In a motor's holding brake, springs squeeze a turning friction disc between a moving armature and a fixed plate. This is the fixed plate. Heights run from its friction face, away from the disc.

- The disc rubs on a ring 57 to 75 mm across, pressed with 735 N. Half of the brake's 12 N m goes into this plate.
- The plate stands on three tubes, 7 mm outside and 4.2 mm inside, on an 83 mm circle at 90°, 210° and 330°. Behind them are M4 threads.
- A square hub turns in the middle, 42.8 mm across its corners.
- A plastic cover lies at 4.3, and a wire duct at a radius of 48 mm. Nothing may touch either.
- The friction face sets a working gap of 0.2 mm, so it must be flat.
- Dry, with brake dust, to 120 °C. 10,000 a year.

With only 4.3 mm up to the plastic cover, screw heads can't stand on the plate. I make it 3.8 mm thick and sink the heads: three 4.5 mm holes, countersunk at 90° to 9 mm. The sinks go 2.25 mm deep and leave about 1.5 mm of straight hole over each tube. That keeps 0.5 mm to the cover, and uses nearly all the height for stiffness, which matters more here than strength.

The bore of 44 mm clears the hub's corners by 0.6 mm a side. Outside it is 95 mm, 0.5 mm short of the duct, so that there is metal all round the screws.

S235 is hard enough for a brake that mostly holds at rest. The ring is blanked from sheet, then drilled and countersunk. Both faces are ground, since blanking leaves them slightly dished.

The part in FreeCAD (millimetres):

```python
"""Counterplate."""

from math import cos, radians, sin

import FreeCAD as App
import Part
from FreeCAD import Vector

CLEARANCE = {3: 3.4, 4: 4.5, 5: 5.5, 6: 6.6, 8: 9}
BRAKE_D = 95
BRAKE_PCD = 83
BRAKE_PLATE_BORE = 44
COUNTERPLATE_T = 3.8
SPACER_ANGLES = (90, 210, 330)
COUNTERSINK_D = 9


def polar(r, angle):
    return r * cos(radians(angle)), r * sin(radians(angle))


def on_circle(pcd, angles):
    return [polar(pcd / 2, a) for a in angles]


SPACERS = on_circle(BRAKE_PCD, SPACER_ANGLES)

# countersunk side at Z0
plate = Part.makeCylinder(BRAKE_D / 2, COUNTERPLATE_T)
plate = plate.cut(Part.makeCylinder(BRAKE_PLATE_BORE / 2, COUNTERPLATE_T))

hole_r = CLEARANCE[4] / 2
sink_r = COUNTERSINK_D / 2
for x, y in SPACERS:
    plate = plate.cut(Part.makeCylinder(hole_r, COUNTERPLATE_T, Vector(x, y, 0)))
    # 90 degree countersink: as deep as the radius shrinks
    plate = plate.cut(Part.makeCone(sink_r, hole_r, sink_r - hole_r, Vector(x, y, 0)))

result = plate
Part.show(result)
```
